Where a dulcimer's 3 mm side wall meets its 3 mm top, the bare edge is too narrow to glue well. This strip backs it up on the inside of the right-hand long wall. Positions are along the instrument's centreline, from the tail.

- The wall is straight and leans 11 degrees to the centreline.
- The free stretch runs from a corner block ending at 295 mm to a head block starting at 735 mm. Both block faces are square to the centreline.
- Two braces cross the box square to the centreline, at 320 and 470 mm. Each is 6 mm wide and 8 mm high at its ends, and the strip must place them before the top goes on.
- It should add little weight. 40 a year.

Spruce is light and glues easily, so I saw a strip 6 mm thick and 14 mm high. With the wall's own 3 mm, the top gets a 9 mm glue edge.

The strip is 447 mm long and leaves 0.5 mm free at each block, so it drops in without trimming. Both ends are cut at 11 degrees to lie parallel to the block faces.

Each brace gets a notch 7 mm wide and 8 mm deep, turned 11 degrees to the strip so that it runs square across the box. That leaves 0.5 mm on each side of the brace and 6 mm of wood below it. The notches go right through the thickness, which keeps them simple to rout.

The model, in FreeCAD:

```python
"""Long top lining right.

Y runs along the wall toward the head, from the strip's own end at 295.5 mm from the tail.
Z = 0 is the middle of its height, and the instrument's top lies on the +Z edge.
"""

from math import cos, radians, tan
import FreeCAD as App
import Part
from FreeCAD import Vector

LONG_ANGLE = 11  # the lean of the sides
HEAD_BLOCK_Y = 735
CORNER_BLOCK_Y = (245, 295)
LINING_T, LINING_H = 6, 14
HOUSING_PLAY = 0.5  # at the ends of the linings, and round the ends of the braces
UPPER_BRACE = 470, 6, 14
HOLE_BRACE = 320, 6, 14
BRACE_END_H = 8


def slope(angle):
    return tan(radians(angle))


def run(y0, y1):
    """The length of rim between two stations."""
    return (y1 - y0) / cos(radians(LONG_ANGLE))


def mitred_strip(length, thick, high, start, end):
    """A strip along Y with its outer face on X = 0, and each end mitred by so many degrees."""
    z = -high / 2
    outline = Part.makePolygon([
        Vector(0, 0, z),
        Vector(0, length, z),
        Vector(-thick, length + thick * slope(end), z),
        Vector(-thick, thick * slope(start), z),
        Vector(0, 0, z),
    ])
    return Part.Face(outline).extrude(Vector(0, 0, high))


LONG_RUN = CORNER_BLOCK_Y[1] + HOUSING_PLAY, HEAD_BLOCK_Y - HOUSING_PLAY

lining = mitred_strip(run(*LONG_RUN), LINING_T, LINING_H, LONG_ANGLE, LONG_ANGLE)
for y, wide, _ in [HOLE_BRACE, UPPER_BRACE]:
    housing_w = wide + 2 * HOUSING_PLAY
    housing = Part.makeBox(
        4 * LINING_T, housing_w, 2 * BRACE_END_H,
        Vector(-2 * LINING_T, -housing_w / 2, -BRACE_END_H),
    )
    housing.rotate(Vector(0, 0, 0), Vector(0, 0, 1), -LONG_ANGLE)
    housing.translate(Vector(0, run(LONG_RUN[0], y), LINING_H / 2))
    lining = lining.cut(housing)

result = lining
Part.show(result)
```
